This piston lifts the stem of a vacuum valve by air, against a closing spring. Heights are from the stem's shoulder, on which it sits.

- Stem: the shoulder is 9.1 mm wide. Above it come a 6.96 mm journal, with an O-ring that seals in a 7 mm bore, and an M6 thread from 8.5 mm up. A nut at 3 N m clamps the piston through a washer 10 mm wide and 0.7 mm thick.
- Cylinder: 33 mm bore. With the valve shut, a step of 28.6 mm inside diameter lies at 25.5 mm. It must stop the piston after 10 mm.
- Spring: 25 mm outside, 175 to 210 N, lower end at 8 mm.
- Air: up to 0.64 MPa below, atmosphere above.
- To be carried: an O-ring 28 × 2.5 mm, a PTFE guide strip 5.6 × 1.5 mm, and two magnet half rings (29.5 mm outside, 21 mm inside, 3 mm thick) for switches outside the cylinder.
- 400,000 cycles, 140 °C, 300 a year.

The stop sets the height: 25.5 − 10 = 15.5 mm. A cup 26 mm wide and 7.5 mm deep centres the spring and leaves an 8 mm web. With the washer on it, the nut seats at 8.7 mm, just past the start of the thread.

I turn it from 6061-T6, which is light and does not screen the magnets. The nut's 3 N m gives about 3 / (0.2 × 0.006) = 2,500 N. On the 20 mm² that bears on the shoulder this is 125 MPa, against a yield of some 220 MPa at 140 °C. Air lifts the piston with at most 790 mm² × 0.64 MPa = 506 N, well below the clamping force.

The rim is 32.4 mm, 0.3 mm clear of the bore all round. The guide strip stands 0.25 mm proud of it, so metal never rubs. The magnets lie in a deeper groove under the strip, which keeps them in.

The O-ring groove is 28.6 mm at its root and squeezes the cord 12%, for low drag. It leaves 1.3 mm of wall to the cup. Rim, grooves and bore are cut in one chucking, to run true.

The model, in CadQuery:

```python
"""Piston."""

import cadquery as cq

EDGE = 0.3  # broken edges
PLAY = 0.1  # for the guide strip and the magnets
PISTON_GROOVE_D = 28.6
PISTON_GROOVE_Z = 8.2
PISTON_GROOVE_W = 3.2
JOURNAL_D = 7
BORE = 33
PISTON_D = 32.4
PISTON_H = 15.5
CUP_D = 26
CUP_DEEP = 7.5
BAND_W = 5.6
BAND_T = 1.5
BAND_Z = 1.2
MAGNET_BORE = 21
MAGNET_T = 3
BAND_GROOVE_D, MAGNET_Z = BORE - PLAY - 2 * BAND_T, BAND_Z + (BAND_W - MAGNET_T) / 2


def ring(outer, inner, z, height):
    """A sleeve or groove on the piece's axis, from z upward."""
    return (
        cq.Workplane("XY", origin=(0, 0, z))
        .circle(outer / 2)
        .circle(inner / 2)
        .extrude(height)
    )


piston = (
    cq.Workplane("XY")
    .circle(PISTON_D / 2)
    .extrude(PISTON_H)
    .faces(">Z").edges().chamfer(EDGE)
    .faces(">Z").workplane(origin=(0, 0, PISTON_H))
    .cboreHole(JOURNAL_D, CUP_D, CUP_DEEP)  # seats the spring
    .faces("<Z").edges().chamfer(EDGE)
    .cut(ring(BORE, PISTON_GROOVE_D, PISTON_GROOVE_Z, PISTON_GROOVE_W))
    .cut(ring(BORE, BAND_GROOVE_D, BAND_Z, BAND_W + 2 * PLAY))
    .cut(ring(BORE, MAGNET_BORE - 2 * PLAY, MAGNET_Z, MAGNET_T + PLAY))
)

result = piston
```
